Right half of a housing that tilts a camera and a laser from 30° up to 90° down; 50,000 a year. Distances run from the tilt axis and the seam plane, camera level.

- Camera: body 6.5 square, 3.6 to 7.1 ahead, 2 up; barrel 5.5 across, to 10.2 ahead.
- Laser: 4 across, 1.8 to 8.8 ahead, 7 down.
- Ribbon: 7.2 wide, leaves rearward at the axis and doesn't turn.
- Bearing: bore 3.1, from 6.8 to 9.25 right.
- Pinion: 27 teeth, module 0.5, 15.5 from the axis, 15° above rearward, 5.0 to 6.6 right. Ratio 35:27; peak torque at the housing 25 mN m.
- Servo: its face stands 11.0 behind the axis.
- Left half: pilot for a 1.4 screw 1.9 behind, 5.3 up; pin 1.2 x 1.5, 2.4 ahead, 7.8 up.
- Assembly jig: pin for a 1.0 hole, radius 5.6, 15° below rearward.

The servo's face limits the radius to 11.0, and the camera's far corner lies 8.8 from the axis. A drum of radius 10.2 with 1 mm walls fits between. I mould it in ABS, parted at the seam.

The teeth are part of the drum's outer edge, 1.7 wide. At 25 mN m they carry 25 / 8.75 = 2.9 N, at most about 15 MPa at the tooth root, with the load at the tip, over the 1.5 that meshes. They span 17 pitches, 175°, so the pinion runs clear past both ends of the 120° used. The hollow steps in behind them to keep 1 mm of wall, 0.9 where the ribbon's slot runs.

A 3.0 trunnion turns in the bore. The ribbon's slot reaches 3.9 from the seam and runs round the back for 131°, so the drum can turn past a still ribbon. A stepped rib holds the camera from the side and from behind. The screw's head sits in a deep recess, 1 mm from the seam, and one small hole of 1.0 takes the jig's pin, which must be 0.9 to enter freely.

CAD program (CadQuery, mm):

```python
"""Drum right. The origin is where the tilt axis meets the seam plane; x runs rearward, y up and z to the left, so this half lies at negative z."""

from math import acos, atan2, cos, degrees, hypot, pi, radians, sin, tan
import cadquery as cq

RIB_DRAFT = 1.0
SHUT = 3  # on the edges of openings, where cavity and core shut on each other
SHELL = 1.0  # wall of the drum
SCREW_CLEAR, HEAD_CLEAR, BOSS_D = 1.6, 3.1, 3.2  # thread-forming screws
TILT_UP = 30
TILT_DOWN = 90
DRUM_R = 10.2
DRUM_HW = 6.5
TRUNNION_D = 3
TRUNNION_END = 9.1
LENS_V, LENS_BOSS_R, LENS_FACE, LASER_V, LASER_BOSS_R, LASER_FACE = 2, 4, 11.2, -7, 3, 9.8
CAMERA_W = 6.5
CAMERA_U = (-7.1, -3.6)
BARREL_D = 5.5
LASER_D = 4
DRUM_SCREW, DRUM_PIN = (1.9, 5.3), (-2.4, 7.8)
RIBBON_W = 7.2
RIBBON_PLAY = 0.3
MODULE = 0.5
SECTOR_TEETH = 35
BACKLASH = 0.04
MESH_ANGLE = 15
TOOTH_W = 1.7
TILT_MID = (TILT_DOWN - TILT_UP) / 2  # the camera looks so far down when the servo is centred, with the flat of its shaft square to its case
TIMING_D, TIMING_R = 1, (5.6, 4.4)  # holes in drum and pinion for the jig's two pins: in line, the servo is centred
FORK_X = (6.8, 9.3)


def lean(height, angle):
    return abs(height) * tan(radians(angle))


def polar(r, angle):
    return (r * cos(radians(angle)), r * sin(radians(angle)))


def block(x0, x1, y0, y1, z0, z1):
    return cq.Workplane("XY", origin=(x0, y0, z0)).box(x1 - x0, y1 - y0, z1 - z0, centered=False)


def turned(points, at=(0, 0)):
    """A profile of (radius, z), revolved about an axis along z."""
    return cq.Workplane("XZ").polyline(points).close().revolve(360, (0, 0, 0), (0, 1, 0)).translate((*at, 0))


def post(at, d, z0, z1, draft=0.0):
    return turned([(0, z0), (d / 2, z0), (d / 2 - lean(z1 - z0, draft), z1), (0, z1)], at)


def gear(teeth, first, z0, height):
    """An involute wheel with a tooth's middle at the angle first."""
    pitch = MODULE * teeth / 2
    base, root, tip = pitch * cos(radians(20)), pitch - 1.25 * MODULE, pitch + MODULE

    def involute(r):
        a = acos(min(base / r, 1))
        return tan(a) - a

    def half(r):
        return degrees((pi * MODULE / 2 - BACKLASH) / (2 * pitch) + involute(pitch) - involute(r))

    outline = cq.Workplane("XY", origin=(0, 0, z0)).moveTo(*polar(root, first - half(root)))
    for k in range(teeth):
        a = first + 360 * k / teeth
        outline = (
            outline.threePointArc(polar(pitch, a - half(pitch)), polar(tip, a - half(tip)))
            .lineTo(*polar(tip, a + half(tip)))
            .threePointArc(polar(pitch, a + half(pitch)), polar(root, a + half(root)))
            .lineTo(*polar(root, a + 360 / teeth - half(root)))
        )
    return outline.close().extrude(height)


def fan(a0, a1, r=16):
    return [(0, 0), *[polar(r, a0 + (a1 - a0) * k / 4) for k in range(5)]]


def forward(shape):
    """Turns a feature's z to the front of the camera, and its y up."""
    return shape.rotate((0, 0, 0), (0, 1, 0), -90)


def drum_rooms():
    """The hollow of a drum half, with the seats of camera and laser and the ribbon's slot."""
    deep = DRUM_HW - SHELL
    outer = post((0, 0), 2 * (DRUM_R - SHELL), 0, TOOTH_W - deep, RIB_DRAFT).faces("<Z").edges().fillet(0.4)
    inner = post((0, 0), MODULE * (SECTOR_TEETH - 2.5) - 2 * SHELL, 0, -deep, RIB_DRAFT).faces("<Z").edges().fillet(0.4)
    lens = turned([(0, 6), (BARREL_D / 2 + 0.06, 6), (BARREL_D / 2 + 0.06, LENS_FACE - 1), (2, LENS_FACE - 1), (2.5, LENS_FACE), (0, LENS_FACE + 0.5)], (0, LENS_V))
    laser = turned([(0, 1.5), (LASER_D / 2 + 0.06, 1.5), (LASER_D / 2 + 0.06, LASER_FACE - 1), (1.1, LASER_FACE - 1), (1.4, LASER_FACE), (0, LASER_FACE + 0.3)], (0, LASER_V))
    # the slot's flanks open toward the seam
    a0, a1 = -TILT_DOWN - 7, TILT_UP + 4
    depth = RIBBON_W / 2 + RIBBON_PLAY
    shift = lean(depth, SHUT) / sin(radians((a1 - a0) / 2))
    slot = (
        cq.Workplane("XY", origin=(0, 0, -depth))
        .polyline(fan(a0, a1)).close()
        .workplane(offset=depth)
        .center(*polar(-shift, (a0 + a1) / 2))
        .polyline(fan(a0, a1)).close()
        .loft(ruled=True)
    )
    return [outer, inner, forward(lens), forward(laser), slot]


def drum_recess():
    return post(DRUM_SCREW, HEAD_CLEAR, -SHELL, -DRUM_HW, -RIB_DRAFT)


def boss(r, face, v):
    return forward(turned([(0, 2), (r, 2), (r, face - 0.6), (r - 0.5, face - 0.07), (1, face), (0, face)], (0, v)))


def make_drum_right():
    half = post((0, 0), 2 * DRUM_R, 0, -DRUM_HW, RIB_DRAFT).faces("<Z").edges().fillet(0.5)

    # the bosses of lens and laser, and the web between them
    web = (
        cq.Workplane("XY", origin=(0, 0, 2))
        .polyline([(-3.5, LENS_V), (3.5, LENS_V), (2.5, LASER_V), (-2.5, LASER_V)]).close()
        .extrude(LASER_FACE + 0.5 - 2)
    )
    web = forward(web).intersect(post((-0.7, 0), 2 * DRUM_R + 0.1, 0, -DRUM_HW, RIB_DRAFT))
    half = (
        half.union(boss(LENS_BOSS_R, LENS_FACE, LENS_V))
        .union(boss(LASER_BOSS_R, LASER_FACE, LASER_V))
        .union(web)
        .cut(block(-20, 20, -20, 20, 0, 10))
    )

    trunnion = turned([
        (0, -6), (2.5, -6), (2.5, -(FORK_X[0] - 0.15)), (TRUNNION_D / 2, -(FORK_X[0] - 0.15)),
        (TRUNNION_D / 2, -(TRUNNION_END - 0.3)), (TRUNNION_D / 2 - 0.3, -TRUNNION_END), (0, -TRUNNION_END),
    ])
    half = half.union(trunnion)
    for room in drum_rooms():
        half = half.cut(room)

    inner = -(DRUM_HW - SHELL)
    # a stepped rib keeps the camera square and forward
    half = half.union(block(CAMERA_U[0], CAMERA_U[1] + 1, LENS_V - 0.5, LENS_V + 0.5, inner, -(CAMERA_W / 2 + 0.1)))
    half = half.union(block(CAMERA_U[1] + 0.1, CAMERA_U[1] + 1, LENS_V - 0.5, LENS_V + 0.5, inner, -2.6))

    x0, x1 = hypot(*DRUM_SCREW), DRUM_R - 0.8
    tie = (
        cq.Workplane("XY", origin=((x0 + x1) / 2, 0, inner))
        .rect(x1 - x0, 4.4)
        .extrude(-inner, taper=RIB_DRAFT)
        .rotate((0, 0, 0), (0, 0, 1), degrees(atan2(DRUM_SCREW[1], DRUM_SCREW[0])))
    )
    half = (
        half.union(post(DRUM_SCREW, HEAD_CLEAR + 2, inner, 0, RIB_DRAFT))
        .union(tie)
        .union(post(DRUM_PIN, BOSS_D + 0.1, inner, 0, RIB_DRAFT))
        .cut(drum_recess())
        .cut(post(DRUM_SCREW, SCREW_CLEAR, 0, -SHELL))
        .cut(post(DRUM_PIN, 1.3, 0, -3.5))
        .cut(post(polar(TIMING_R[0], MESH_ANGLE - TILT_MID), TIMING_D, -4, -DRUM_HW))
    )

    # the toothed sector in the hidden edge
    wheel = gear(SECTOR_TEETH, MESH_ANGLE, TOOTH_W - DRUM_HW, -3)
    pitch = 360 / SECTOR_TEETH
    gaps = (
        cq.Workplane("XY", origin=(0, 0, TOOTH_W - DRUM_HW))
        .polyline(fan(MESH_ANGLE - 11.5 * pitch, MESH_ANGLE + 5.5 * pitch)).close()
        .extrude(-TOOTH_W - 1)
        .cut(wheel)
    )
    return half.cut(gaps)


result = make_drum_right()
```
